A 1 kg boom with a magnetometer at its end folds up for launch and swings out once. This piece is the fixed half of its hinge, so it must not be magnetic.

- Datum: the mounting face, below the middle of the pin; x points outward, y along the pin.
- Mounting: M4 threads at x = -40 and 24, y = ±26 mm. A lead comes up at x = -8.
- Pin: 7.98 mm, 100 mm long, 38 mm above the datum, with a 4.4 mm groove centred at y = 45 for a retaining screw.
- Boom's knuckle: 40 mm wide, reaching 20 mm round the pin. Opened, its flat underside is level and must rest on something solid.
- Beside it, 21 mm on each side: a 40 mm damper at -y, held by two M4 screws at x = ±7, 13 mm below the pin; a torsion spring at +y, whose 2.2 mm leg points down at x = 16, y = 39.
- Load: 80 N down at launch; the spring gives 1.1 N m at most.
- One a year.

Five things meet here: pin, stop, damper, spring and lead. Milling them into one block keeps them in true relation, and 6061-T6 is non-magnetic.

Knuckle, damper and spring need 40 + 2 x 21 = 82 mm between the ears. With ears of 8 mm the piece is 98 mm wide. Launch puts 40 N on each. In the ear where the pin has its groove, only 8 - 4.4 = 3.6 mm of the pin bears, and even there the pressure is only 40 / (3.6 x 8) = 1.4 MPa. The 8 mm thickness also leaves 2 mm on each side of the M4 thread that runs down one ear to the pin's groove, so the pin can slide in and still be held.

The 8 mm floor carries a stop 11 x 24 mm, rising to 18 mm. That is exactly 20 mm below the pin, where the knuckle's flat side lands when the boom is level.

Two 4.5 mm holes in the other ear hold the damper's body. A 2.7 mm hole in the floor anchors the spring's leg, and a 10 mm one passes the lead.

The model, in build123d:

```python
"""Hinge clevis."""

from build123d import *

HINGE_H = 38
HINGE_BOLTS = [(x, y) for x in (-40, 24) for y in (-26, 26)]
CLEVIS_W = 98
CLEVIS_EAR = 8
CLEVIS_FLOOR = 8
KNUCKLE = 40
COIL_WIRE = 2.2
COIL_R = 16
COIL_AT = 39
VANE_SCREWS = [Pos(x, 13) for x in (-7, 7)]
CLEAR = {3: 3.4, 4: 4.5, 5: 5.5, 6: 6.6, 8: 9, 10: 11}
UNDER, OVER = (Align.CENTER, Align.CENTER, Align.MAX), (Align.CENTER, Align.CENTER, Align.MIN)
FLIP = Rot(180, 0, 0)


def on(frames, places):
    frames, places = ([v] if isinstance(v, Location) else v for v in (frames, places))
    return [frame * place for frame in frames for place in places]


def behind(places, depth):
    """The same holes, seen from the far side of a wall."""
    return on(places, Pos(0, 0, -depth) * FLIP)


def raised(places, height):
    return on(places, Pos(0, 0, height))


def pair(pitch):
    return [Pos(0, -pitch / 2), Pos(0, pitch / 2)]


def holes(places, d, depth):
    with Locations(*raised(places, 1)):
        Cylinder(d / 2, depth + 1, align=UNDER, mode=Mode.SUBTRACT)


ALONG_PIN = Rot(-90, 0, 0)
PIN_SCREW = Pos(0, (CLEVIS_W - CLEVIS_EAR) / 2, HINGE_H + 12)
VANE = Pos(0, CLEVIS_EAR - CLEVIS_W / 2, HINGE_H) * ALONG_PIN

with BuildPart() as part:
    with BuildSketch():
        with Locations((-8, 0)):
            RectangleRounded(80, CLEVIS_W, 4)
    extrude(amount=CLEVIS_FLOOR)
    with Locations(*pair(CLEVIS_W - CLEVIS_EAR)):
        Box(32, CLEVIS_EAR, HINGE_H + 12, align=OVER)
    with Locations((26.5, 0)):  # the stop for the opened boom
        Box(11, 24, HINGE_H - KNUCKLE / 2, align=OVER)
    holes([Pos(x, y, CLEVIS_FLOOR) for x, y in HINGE_BOLTS], CLEAR[4], CLEVIS_FLOOR)
    holes([Pos(-8, 0, CLEVIS_FLOOR)], 10, CLEVIS_FLOOR)
    holes([Pos(COIL_R, COIL_AT, CLEVIS_FLOOR)], COIL_WIRE + 0.5, CLEVIS_FLOOR)
    holes([Pos(0, CLEVIS_W / 2, HINGE_H) * ALONG_PIN], 8, CLEVIS_W)
    holes([PIN_SCREW], 4, 12)
    holes(on(VANE, behind(VANE_SCREWS, CLEVIS_EAR)), CLEAR[4], CLEVIS_EAR)

result = part.part
```
